Eight domed lenses shine from the sloping face of a stage light. This part holds them in place and ties that face to its neighbours. Datum: the middle of the lens row, on the part's outer face; x across, v up the slope.

- Lenses: 63 mm pitch, the inner two at x ±31.5, v 0. Each has a 52 mm body and a 57 mm rim, 2 mm thick, and goes in from behind.
- Behind them lie two bright plastic mouldings, 3.5 mm deep, that seat the lenses. M3 fixings at x ±63 and ±189, v ±22. The bright surface should show below each lens, down to about v -40.
- Front wall: M4 at x ±77.5 and ±232.5, v -67; its inner face stands 6 mm above the datum face.
- Upper rail, on the outer face: M3 from behind at x 0 and ±189, v 38.5.
- End covers leave x ±251, but above v 35 only ±243, as the frame slides in level from the front.
- No fixing for the lenses may show from outside, other than flush.
- 2,000 a year.

The lens rims can be trapped between this part and the mouldings, so no lens needs a screw of its own. A flat 2 mm sheet of S235 steel does it, laser cut and powder coated.

Each window is 54 mm wide: 1 mm clear of the lens body on each side, and 1.5 mm over the rim. The upper edge, at v 27, also laps the rim by 1.5 mm. The lower edge is at v -42 to show the bright surface, so each lens is held on three sides.

The webs between windows are 9 mm wide, and M3 studs pressed into them draw the mouldings up from behind. Straight webs would put the studs 4.5 mm from the windows' edges, where flush M3 studs usually need about 5.6 mm: they would bulge the webs and hold less. So the web widens to 13 mm at each stud, which leaves 6.5 mm of sheet all round it. These lands reach 2 mm into the windows, where the lenses curve away, and stay 5.9 mm clear of the lens bodies. At the ends only 3 mm of sheet is left beside the outer windows, so the frame needs care until the mouldings back it.

Four 8 mm standoffs, pressed in below the windows, hold the front wall at its 6 mm. The upper edge runs on to v 43.5 as a tongue for the rail.

The model, in CadQuery:

```python
"""Lens frame, as it stands in the light: z is up and -y is the front. SLOPE holds the brief's datum, with its x and v."""

from math import cos, radians, sin
import cadquery as cq

HALF = 242.5  # half the width of the housing between the end covers
WIDE = 250.5  # the ends of the lens face
ANGLE, PITCH = 42, 63
SLOPE = cq.Plane(
    origin=(0, -103, 203.5),
    xDir=(1, 0, 0),
    normal=(0, -sin(radians(ANGLE)), cos(radians(ANGLE))),
)
WINDOW_W, WINDOW_V = 54, (-42, 27)
FRAME_T = 2
STRIP_V = -67
STUD_V = 22
STUD_LAND = 6.5  # radius of the sheet kept round each stud; flush M3 studs need about 5.6
TONGUE_V = 43.5
CLEAR = {2.5: 2.9, 3: 3.4, 4: 4.5, 5: 5.5, 6: 6.6}
STANDOFF_D = {3: 4.2, 4: 7.1}

STRIP_SCREWS = [((n - 1.5) * 155, STRIP_V) for n in range(4)]
HEAD_SCREWS = [(n * PITCH, TONGUE_V - 5) for n in (-3, 0, 3)]
FRAME_STUDS = [(n * PITCH, v) for n in (-3, -1, 1, 3) for v in (-STUD_V, STUD_V)]


def symmetric(points):
    return points + [(-x, y) for x, y in reversed(points)]


across = cq.selectors.ParallelDirSelector(SLOPE.zDir)

lands = cq.Workplane(SLOPE).pushPoints(FRAME_STUDS).circle(STUD_LAND).extrude(-FRAME_T)

windows = (
    cq.Workplane(SLOPE)
    .center(0, sum(WINDOW_V) / 2)
    .rarray(PITCH, 1, 8, 1)
    .rect(WINDOW_W, WINDOW_V[1] - WINDOW_V[0])
    .extrude(-FRAME_T)
    .edges(across)
    .fillet(1)
    .cut(lands)
)

result = (
    cq.Workplane(SLOPE)
    .polyline(symmetric([(WIDE, STRIP_V - 8), (WIDE, 32), (HALF - 4, 32), (HALF - 4, TONGUE_V)]))
    .close()
    .extrude(-FRAME_T)
    .edges(across)
    .fillet(1.5)
    .cut(windows)
    .pushPoints(FRAME_STUDS)
    .hole(3)
    .pushPoints(STRIP_SCREWS)
    .hole(STANDOFF_D[4])
    .pushPoints(HEAD_SCREWS)
    .hole(CLEAR[3])
)
```
